- Cushion between a rigid plate and the back of a hand, in a force-feedback exoskeleton for the wrist.
- Datum: the plate's centreline; x along the hand, y across, mm.
- The plate's underside is flat to y ±6.5, then bends down at R8.9 through 18° into straight wings. It runs from x −13.5 to 18.
- Strap slots begin at y ±12 and must stay open.
- Load: up to 50 N, pressed onto the hand for a moment; a few newtons in normal use.
- Against bare skin, with sweat, for hours a day; many wearers.
- 1,000 a year.

Sweat and many wearers rule out open-cell foam, which would soak it up. The pad is closed-cell foam, 3 mm thick, cut flat from sheet and glued into the plate's curve. A moulded cushion would need a tool for a piece that bends into place by itself.

It covers the flat and both bends and runs 2 mm onto each wing, so the bends don't press on the hand. There it ends just under 1 mm short of the strap slots. Along the hand it is 29.5 mm long, 1 mm in from the plate's edge at each end, which leaves room for error when it is stuck in by hand.

Spread over roughly 29 × 20 mm, 50 N is about 0.09 MPa.

The part in build123d (millimetres):

```python
"""Hand pad."""

import math
from collections import namedtuple
from build123d import *

PLATE_THICK, PLATE_FRONT, PLATE_REAR, PLATE_FLAT, PLATE_BEND = 2.2, -13.5, 18, 6.5, 10
WING_ANGLE = 18
WING_LENGTH = 15.5
PAD_THICK = 3


def polar(radius, degrees, centre=(0, 0)):
    return (centre[0] + radius * math.cos(math.radians(degrees)), centre[1] + radius * math.sin(math.radians(degrees)))


Run = namedtuple("Run", "start end heading")


def runs(course, shift=0, lead=None, tail=None):
    """The straights of a band that passes circles (u, v, radius), positive for a left turn, moved left by shift.
    With lead and tail, the first and last circles only aim the band, and its ends are that long."""
    out = []
    for (u0, v0, r0), (u1, v1, r1) in zip(course, course[1:]):
        heading = math.degrees(math.atan2(v1 - v0, u1 - u0) - math.asin((r1 - r0) / math.hypot(u1 - u0, v1 - v0)))
        out.append(Run(polar(shift - r0, heading + 90, (u0, v0)), polar(shift - r1, heading + 90, (u1, v1)), heading))
    if lead:
        out[0] = out[0]._replace(start=polar(-lead, out[0].heading, out[0].end))
    if tail:
        out[-1] = out[-1]._replace(end=polar(tail, out[-1].heading, out[-1].start))
    return out


def band_edge(course, shift, lead=None, tail=None):
    straights = runs(course, shift, lead, tail)
    with BuildLine() as edge:
        for run in straights:
            Line(run.start, run.end)
        for before, after in zip(straights, straights[1:]):
            TangentArc(before.end, after.start, tangent=polar(1, before.heading))
    return edge.line, straights[0].start, straights[-1].end


def band(course, thickness, lead=None, tail=None, left_course=None):
    """The section of a band. Its left face may follow a course of its own."""
    left, left_start, left_end = band_edge(left_course or course, thickness / 2, lead, tail)
    right, right_start, right_end = band_edge(course, -thickness / 2, lead, tail)
    with BuildSketch() as section:
        with BuildLine():
            add([left, right])
            Line(left_start, right_start)
            Line(left_end, right_end)
        make_face()
    return section.sketch


def beside(course, shift):
    return [(u, v, r - shift) for u, v, r in course]


PLATE_BEND_Z = -0.05 - PLATE_THICK / 2 - PLATE_BEND


def on_wing(side, along, out=0, radius=0):
    """A circle on the hand plate's wing: along it from the bend, and out of its middle."""
    y, z = polar(along, -WING_ANGLE, polar(PLATE_BEND + out, 90 - WING_ANGLE, (PLATE_FLAT, PLATE_BEND_Z)))
    return (side * y, z, radius)


def plate_course(length=WING_LENGTH):
    return [on_wing(-1, length), (-PLATE_FLAT, PLATE_BEND_Z, -PLATE_BEND), (PLATE_FLAT, PLATE_BEND_Z, -PLATE_BEND), on_wing(1, length)]


HAND_PAD_COURSE = beside(plate_course(2), -(PLATE_THICK + PAD_THICK) / 2)
HAND_PAD_SPAN = (PLATE_FRONT + 1, PLATE_REAR - 1)

with BuildPart() as pad:
    extrude(Plane.YZ.offset(HAND_PAD_SPAN[0]) * band(HAND_PAD_COURSE, PAD_THICK), HAND_PAD_SPAN[1] - HAND_PAD_SPAN[0])

result = pad.part
```
